Two beams join the front and rear frames of a spraying drone and carry its tank between them; we need 6,000 a year. Take the datum on the beam's axis, y to the nose, in mm. The frames' seats are 30.6 wide and 50.6 high and end at y 150 and -170. Everything bolts on with M4: leg feet and frames above and below at y 120 ±20 and -140 ±20, 8 either side of the axis; arm clips outside at y 103 ±13 and -121 ±13; a battery tray inside at y -138 ±20; a tank guide inside at y -10, 13 above and below the axis. Two 6.5 mm power cables enter from above at y -140 through a grommet for an 18 mm hole and run forward inside. At full throttle the beam bends with 58 N m at y 0 and 40 N m at y -140. It gets wet with pesticide.

A straight hollow member with cables inside is a box section, so I saw 30 x 50 mm aluminium to 320 mm, then drill, tap and anodise it.

Bending doesn't set the wall. With 4 mm and rounded corners the stress is 58,000 / 6,670 = 9 MPa at the middle and about 11 MPa across the cable holes, far below what 6063-T6 bears. The threads set it: 4 mm gives M4 a full diameter of engagement, so 24 screws go straight into the wall and no rivet nuts are needed.

The cable hole is needed on top only, but I drill it below as well. The beam is then alike above and below, and turned over about its length it serves on the other side. One part number and one drilling jig cover both.

CAD program (build123d, mm):

```python
"""Side beam. Alike above and below, so that it serves on both sides."""

import math
from build123d import *

X = Vector(1, 0, 0)
Z = Vector(0, 0, 1)
SIDES = (1, -1)
CUT = Mode.SUBTRACT
BEAM_X, BEAM_W, BEAM_H, BEAM_WALL = 111, 30, 50, 4  # the wall gives M4 a diameter of thread
BEAM_FRONT, BEAM_REAR = 150, -170
BEAM_TOP = BEAM_H / 2
FEED_HOLE = 18
CLIP_FRONT = 103
CLIP_REAR = -121
CLIP_SCREW = 13
LEG_YS = (120, -140)
FOOT_SCREWS = (16, 40)
GUIDE_Y = -10
GUIDE_SCREW = 13
TRAY_Y = -138
TRAY_SCREW = 20


def peg(d, start, way, length, draft=0):
    """A round from start along way; with draft it narrows as it goes."""
    plane = Plane(Vector(start), z_dir=way)
    if draft:
        return Solid.make_cone(d / 2, d / 2 - length * math.tan(math.radians(draft)), length, plane)
    return Solid.make_cylinder(d / 2, length, plane)


def bores(holes):
    """The rounds that a list of (mouth, way, diameter, depth) takes out."""
    return [peg(d, Vector(at) - way, way, depth + 1) for at, way, d, depth in holes]


def foot_screws(y):
    return [(BEAM_X + i * FOOT_SCREWS[0] / 2, y + j * FOOT_SCREWS[1] / 2) for i in SIDES for j in SIDES]


BEAM_TAPS = [*(((x - BEAM_X, y, k * BEAM_TOP), Z * -k, 4, BEAM_WALL + 1.5) for leg in LEG_YS for x, y in foot_screws(leg) for k in SIDES),
             *(((BEAM_W / 2, y + k * CLIP_SCREW, 0), -X, 4, BEAM_WALL + 1.5) for y in (CLIP_FRONT, CLIP_REAR) for k in SIDES),
             *(((-BEAM_W / 2, TRAY_Y + k * TRAY_SCREW, 0), X, 4, BEAM_WALL + 1.5) for k in SIDES),
             *(((-BEAM_W / 2, GUIDE_Y, k * GUIDE_SCREW), X, 4, BEAM_WALL + 1.5) for k in SIDES)]
BEAM_HOLES = [((0, LEG_YS[1], k * BEAM_TOP), Z * -k, FEED_HOLE, BEAM_WALL + 1) for k in SIDES]

with BuildPart() as beam:
    with BuildSketch(Plane.XZ.offset(-BEAM_FRONT)):
        RectangleRounded(BEAM_W, BEAM_H, BEAM_WALL + 0.5)
        RectangleRounded(BEAM_W - 2 * BEAM_WALL, BEAM_H - 2 * BEAM_WALL, 0.5, mode=CUT)
    extrude(amount=BEAM_FRONT - BEAM_REAR)
    add(bores(BEAM_TAPS + BEAM_HOLES), mode=CUT)

result = beam.part
```
